A drum clamp slides up and down this rail, turns on it, and grips it at any height. Heights are from the rail's foot.

1. Two brackets hold the rail, from 0 to 60 mm and from 378 to 438 mm.
2. The clamp's collar has a 27.7 mm bore and is 60 mm high. Its middle must travel from 468 to 868 mm.
3. Hard steel edges in the clamp bite the rail's surface, which is sized for a 26.9 mm diameter.
4. A bought G 3/4 screw cap, 18 mm deep, closes the top and keeps the clamp on.
5. The clamp pulls upward with 1.6 kN, up to 180 mm from the rail's axis.

The yearly need is 400.

Diameter and thread both point to ordinary 3/4 inch pipe; the wall is what has to be chosen. The clamp's pull makes 1.6 kN × 180 mm = 290 N·m, and the rail carries all of it between clamp and upper bracket. A 4 mm wall gives 1,445 mm³ and about 200 MPa. A 2.6 mm wall would give 260 MPa, and the thread would leave it only 1.2 mm thick. I take the 4 mm wall, in S355.

The length follows from the clamp. Its top edge reaches 898 mm, and the cap needs 18 mm more, which makes 916 mm.

The thread is parallel and 22 mm long, so the cap screws down until it seats on the pipe's end. Below it the pipe is left plain for the clamp. The pipe is sawn, chamfered at its foot and threaded at its top.

The model, in OpenSCAD:

```openscad
// Rail.

$fn = 96;

RAIL_D = 26.9;  // 3/4 in (DN20) pipe
RAIL_WALL = 4;
CAP_D = 26.44;
RAIL_THREAD = 22;
RAIL_L = 916;

r = RAIL_D / 2;
bore = RAIL_D / 2 - RAIL_WALL;
crest = CAP_D / 2;
plain = RAIL_L - RAIL_THREAD - 2;

// A round piece from its half section: [radius, z].
module turned(profile) {
    rotate_extrude()
        polygon(profile);
}

turned([
    [bore, 1],
    [bore + 1, 0],
    [r - 1, 0],
    [r, 1],
    [r, plain - 1],
    [crest, plain],
    [crest, RAIL_L - 1.5],
    [crest - 1.5, RAIL_L],
    [bore, RAIL_L],
]);
```
